- Purpose: one of two upright members in the back of a walking exoskeleton. They hold the chest against the torque of the hips.
- Datum: heights above the hip axis, and depth to the rear of the lumbar plate's rear face.
- Load: 295 N forward or back at height 485, held by the crossbar around height 145.
- Front edge: M5 screws at 133 and 157 (crossbar), 235, 290 and 385 (plate and belt). The plate ends at 410.
- Shoulder plate: its rear face is 38 mm further back, from height 455 to 575, with M5 screws at 475 and 555.
- Rear edge: M5 at 118 and 224 for the battery tray, M3 at 250 and 322 for a circuit board, M4 at 368 for a fuse block.
- Up to height 230 the battery leaves 40 mm of depth.
- Dry, and inside a cover up to height 395. 100 a year.

The moment is 295 N × 340 mm = 100 N m at the crossbar and falls to nothing at the chest, so the rib's depth follows it: 32 mm at the root, 26 mm from height 244 up, 17 mm at the shoulder. I mill it from 12.7 mm 6061-T6. That width leaves nearly 4 mm of metal on each side of an M5 thread.

The weakest place is the root at a tapped hole. About 1,490 mm³ of section modulus is left there, which gives 67 MPa.

Between the screws the rib is pocketed to a 2.4 mm web with flanges of 4 to 6 mm, as the middle carries little bending. It stays solid wherever a thread enters. Above the lumbar plate the whole profile steps back 38 mm to meet the shoulder plate, with radii of 12 to 30 mm at the turns. All pockets open to one face; the edge threads are drilled from front and rear in further set-ups.

CAD program (FreeCAD, mm):

```python
"""Spine rib."""

import math
import FreeCAD as App
import Part
from FreeCAD import Vector

LUMBAR_BACK = 172
LUMBAR_UP = (100, 410)
SHOULDER_BACK = 210
SHOULDER_UP = (455, 575)
RIB_X, RIB_T, RIB_UP, RIB_WEB = 25, 12.7, (108, 565), 2.4
RIB_ROOT, RIB_DEPTH, RIB_TIP = 32, 26, 17  # both hips' peak is 67 MPa at the root's tapped holes
RIB_CROSSBAR, RIB_LUMBAR, RIB_BELT, RIB_SHOULDER = (133, 157), (385,), (235, 290), (475, 555)
BATTERY_UP = 171
BATTERY_FOOT = 53
CONTROLLER_UP = 286
CONTROLLER_HOLES = (2 * RIB_X, 72)
FUSE_BLOCK_UP = 368
PITCH = {3: 0.5, 4: 0.7, 5: 0.8, 6: 1, 8: 1.25, 10: 1.5, 12: 1.5}
RIB_REAR_SCREWS = [BATTERY_UP - BATTERY_FOOT, BATTERY_UP + BATTERY_FOOT]
RIB_BOARD_SCREWS = [CONTROLLER_UP - CONTROLLER_HOLES[1] / 2, CONTROLLER_UP + CONTROLLER_HOLES[1] / 2]


def rod(d, x0, x1, y, z):
    return Part.makeCylinder(d / 2, abs(x1 - x0), Vector(min(x0, x1), y, z), Vector(1, 0, 0))


def tapped(shape, d, mouth, floor, at):
    """A blind thread, and the core hole three pitches deeper."""
    core = round(d - PITCH[d] + 0.01, 1)
    end = floor + 3 * PITCH[d] * (1 if floor > mouth else -1)
    for y, z in at:
        shape = shape.cut(rod(d, mouth, floor, y, z))
        shape = shape.cut(rod(core, floor, end, y, z))
    return shape


def rounded(points, z=0):
    """An outline through (x, y, corner radius), anticlockwise."""
    corners = []
    for i, (x, y, r) in enumerate(points):
        corner = Vector(x, y, z)
        before, after = points[i - 1], points[(i + 1) % len(points)]
        back = (Vector(before[0], before[1], z) - corner).normalize()
        ahead = (Vector(after[0], after[1], z) - corner).normalize()
        half = back.getAngle(ahead) / 2
        reach = r / math.tan(half)
        inward = (back + ahead).normalize()
        corners.append((corner + back * reach, corner + inward * (r / math.sin(half) - r), corner + ahead * reach))
    edges = []
    for i, (start, mid, end) in enumerate(corners):
        edges.append(Part.Arc(start, mid, end).toShape())
        edges.append(Part.LineSegment(end, corners[(i + 1) % len(corners)][0]).toShape())
    return Part.Face(Part.Wire(edges))


def slab(size, z0, z1, at, r):
    x0, x1 = at[0] - size[0] / 2, at[0] + size[0] / 2
    y0, y1 = at[1] - size[1] / 2, at[1] + size[1] / 2
    outline = rounded([(x0, y0, r), (x1, y0, r), (x1, y1, r), (x0, y1, r)], z0)
    return outline.extrude(Vector(0, 0, z1 - z0))


def span(pair):
    return pair[1] - pair[0]


def middle(pair):
    return (pair[0] + pair[1]) / 2


RIB_STEP = SHOULDER_BACK - LUMBAR_BACK
RIB_THREADS = [  # size, edge, depth and heights
    (5, 0, 13, RIB_CROSSBAR + RIB_LUMBAR + RIB_BELT), (5, RIB_STEP, 11, RIB_SHOULDER), (5, RIB_ROOT, -11, RIB_REAR_SCREWS),
    (3, RIB_DEPTH, -10, RIB_BOARD_SCREWS), (4, RIB_DEPTH, -12, [FUSE_BLOCK_UP])]
RIB_POCKETS = [  # front edge, depth, flanges, from and to
    (0, RIB_ROOT, 6, (167, 215)), *[(0, RIB_DEPTH, 5, ends) for ends in ((257, 282), (298, 316), (328, 361))], (RIB_STEP, RIB_TIP, 4, (483, 547))]


def make_spine_rib():
    """X is to the rear from the lumbar plate, Y up. It is deepest where the moment is greatest, and a channel between its screws."""
    step, low, high = RIB_REAR_SCREWS[1] + 10, LUMBAR_UP[1] - 4, SHOULDER_UP[0] - 5
    outline = [(0, RIB_UP[0], 3), (RIB_ROOT, RIB_UP[0], 3), (RIB_ROOT, step, 5), (RIB_DEPTH, step + 10, 10), (RIB_DEPTH, low + 4, 12), (RIB_STEP + RIB_TIP, high - 5, 30),
               (RIB_STEP + RIB_TIP, RIB_UP[1], 6), (RIB_STEP, RIB_UP[1], 3), (RIB_STEP, high, 12), (0, low, 20)]
    rib = rounded(outline).extrude(Vector(0, 0, RIB_T))
    for front, depth, flange, ends in RIB_POCKETS:
        rib = rib.cut(slab((depth - 2 * flange, span(ends)), RIB_WEB, RIB_T, (front + depth / 2, middle(ends)), 3.5))
    for d, edge, depth, ups in RIB_THREADS:
        rib = tapped(rib, d, edge, edge + depth, [(up, RIB_T / 2) for up in ups])
    return rib


result = make_spine_rib()
Part.show(result)
```
